This board carries a small desktop drawing arm, its electronics and a note sheet. 1,000 a year. Coordinates are in mm from the board's centre.

- At most 180 × 100 mm; light, and electrically insulating.
- M3 threads that survive repeated assembly by pupils:
  - arm supports: (−14.5, −40.3), (−2, −40.3), (−20.5, 39), (−2, 39)
  - circuit board: (−75, −37.5), (−26.3, −38), (−59.3, 13.5), (−31.4, 13.5)
  - shelf posts: (−75.3, 22), (−75.3, 38)
  - paper strips: (24.3, ±41), (67.3, ±41)
- The circuit board lies flat on top. Its solder pins reach 1.4 mm below it, centred within:
  - x −69.8 to −58.8, y −37.6 to 0.5
  - x −72.4, y 4 to 11.6
  - x −43.6, y −37.6 to 11.6
  - x −37 to −31.1, y −34.5 to 7.8
- The paper, 0.1 mm thick, covers x 6 to 80, y ±38. Its strips must bear on it, not on the threads.
- Worst pull on a thread, besides tightening: 17 N, when a supply plug is pushed in.
- Nothing may stand proud underneath.

Acrylic, 160 × 90 × 5 mm, insulates and weighs less than half of the same board in aluminium. The laser cuts the outline and two windows that clear the solder pins, so the circuit board can lie flat.

Acrylic wears out as a thread, so each screw gets a flanged brass insert, bonded in from below. The 4.1 mm hole takes its body and a 5.1 mm recess its flange. The screw pulls the flange against the plastic: 17 N on a ring of 6.4 mm² is 2.6 MPa, and the glue only stops it turning. Tightening pulls harder, above all under the strips, where nothing bears on the insert itself: at 0.2 N·m an M3 screw draws with about 330 N, or 52 MPa, half of what acrylic bears in compression. So no screw in this board may be tightened beyond 0.2 N·m. Pupils cannot feel that with a hex key: 10 N at 50 mm is already 0.5 N·m, or 130 MPa, which crushes the acrylic. They need a torque screwdriver set to 0.2 N·m.

Ten recesses are 1.5 mm deep, which sets a 3.5 mm insert flush with the top. The four under the strips are 1.2 mm deep, so those inserts end 0.3 mm below the top and the strips bear on the paper. The 0.6 mm flanges stay inside the board. Depths are set from the top face, so variation in sheet thickness does not move the inserts.

The part in build123d (millimetres):

```python
"""Base."""

from functools import cache
from build123d import *

SHEET = 2
SHIM = 0.3
BEARING_W = 3
FLANGE_T = 0.8
RUNNING_GAP = BEARING_W - FLANGE_T - SHEET + SHIM  # between two sheets that turn on one bearing
BASE_L, BASE_W, BASE_T, BASE_R = 160, 90, 5, 4
INSERT_D = 4
INSERT_L = 3.5
INSERT_FLANGE_D = 5
INSERT_SUNK = 0.3  # the four under the strips end below the top, so that the strips bear on the paper
INSERT_HOLE, INSERT_RECESS = INSERT_D + 0.1, INSERT_FLANGE_D + 0.1
STRIP_X = 45.8
STRIP_Y = 41
STRIP_PITCH = 43
PIVOT_X = -2.5
MID_Y = -8
NEAR_FOOT = [(-12, 5.2), (0.5, 5.2)]  # screws of the near arm support: along x from PIVOT_X, and along y from its upright
FAR_FOOT = [(-18, 7.5), (0.5, 7.5)]  # likewise for the far one, placed so that a 6.35 mm screwdriver bit passes the parts above
CRADLE_HALF = 37
CHEEK_IN = CRADLE_HALF + RUNNING_GAP
SHIELD_HOLES = [(-75, -37.5), (-26.3, -38), (-59.3, 13.5), (-31.4, 13.5)]
PIN_WINDOWS = [[(-70.9, -39.3), (-56.8, -39.3), (-56.8, 3), (-68, 3), (-68, 13.5), (-74.4, 13.5), (-74.4, 0), (-70.9, 0)],
               [(-45.6, -39.3), (-33, -39.3), (-29.5, -35), (-29.5, 9.3), (-40, 9.3), (-40, 13.5), (-45.6, 13.5)]]
POST_X = -75.3
RADIO_Y = 30
POST_PITCH = 16
POSTS = [(POST_X, RADIO_Y + side * POST_PITCH / 2) for side in (-1, 1)]


def rounded(*corners):
    """An outline through corners (x, y), or (x, y, radius) where they are rounded."""
    with BuildSketch() as outline:
        with BuildLine():
            Polyline(*[corner[:2] for corner in corners], close=True)
        make_face()
        for x, y, radius in (corner for corner in corners if len(corner) == 3):
            fillet(outline.vertices().sort_by_distance((x, y, 0))[0], radius)
    face = outline.face()
    return Sketch([face if face.normal_at().Z > 0 else -face])


NEAR_CHEEK_Y, FAR_CHEEK_Y = MID_Y - CHEEK_IN, MID_Y + CHEEK_IN + SHEET
FOOT_SCREWS = [(PIVOT_X + x, cheek_y + y) for cheek_y, foot in ((NEAR_CHEEK_Y, NEAR_FOOT), (FAR_CHEEK_Y, FAR_FOOT)) for x, y in foot]
STRIP_SCREWS = [(STRIP_X + end * STRIP_PITCH / 2, side * STRIP_Y) for side in (-1, 1) for end in (-1, 1)]
FLUSH_INSERTS = FOOT_SCREWS + SHIELD_HOLES + POSTS
FLUSH_RECESS, STRIP_RECESS = BASE_T - INSERT_L, BASE_T - INSERT_L - INSERT_SUNK


def base_outline():
    with BuildSketch() as outline:
        RectangleRounded(BASE_L, BASE_W, BASE_R)
        for window in PIN_WINDOWS:  # room for the circuit board's solder pins
            add(rounded(*[(x, y, 1.2) for x, y in window]), mode=Mode.SUBTRACT)
    return outline.sketch


@cache
def make_base():
    with BuildPart() as base:
        extrude(base_outline(), BASE_T)
        for spots, depth in ((FLUSH_INSERTS, FLUSH_RECESS), (STRIP_SCREWS, STRIP_RECESS)):
            with Locations(*spots), Locations(Plane.XY.reverse()):
                CounterBoreHole(INSERT_HOLE / 2, INSERT_RECESS / 2, depth, BASE_T)
    return base.part


result = make_base()
```
